- Marks a station along a gantry's beam, where the control takes a reference or slows the carriage.
- An inductive switch, M12 and flush, rides past on the carriage at up to 2.5 m/s. It senses steel up to 4 mm away.
- Datum: the beam's side face and the underside of the guide channel on it. The switch's face is 52 mm out from the side face, and its axis is 15 mm below the channel.
- The control needs a signal of at least 30 ms.
- The beam is steel and can be welded; it is painted afterwards.
- Below the channel nothing else limits the part.
- Chips and coolant mist. No load.
- 90 a year.

At 2.5 m/s a 30 ms signal takes 75 mm, so the cam is 90 mm long and gives 36 ms.

It stands 50 mm out from the beam. That leaves 2 mm to the switch, half of its 4 mm range, so paint and roller play don't lose the signal. At 30 mm high, with its top against the channel, it is centred on the switch's axis and covers the 12 mm face with 9 mm to spare above and below.

A solid S235 block, sawn from 50 x 30 flat bar, has all its sizes from one cut. A bent sheet bracket would be lighter, but a knock could push it into the switch. The block has no holes. It is welded at its station, which also means that a station can't be moved later without grinding.

The model, in FreeCAD:

```python
"""Switch cam. x points out from the beam, y up and z along it; the beam's side face is at x = -25 and the channel's underside at y = 15."""

import FreeCAD as App
import Part
from FreeCAD import Vector

CAM = (50, 30, 90)

w, h, t = CAM
result = Part.makeBox(w, h, t, Vector(-w / 2, -h / 2, 0))
Part.show(result)
```
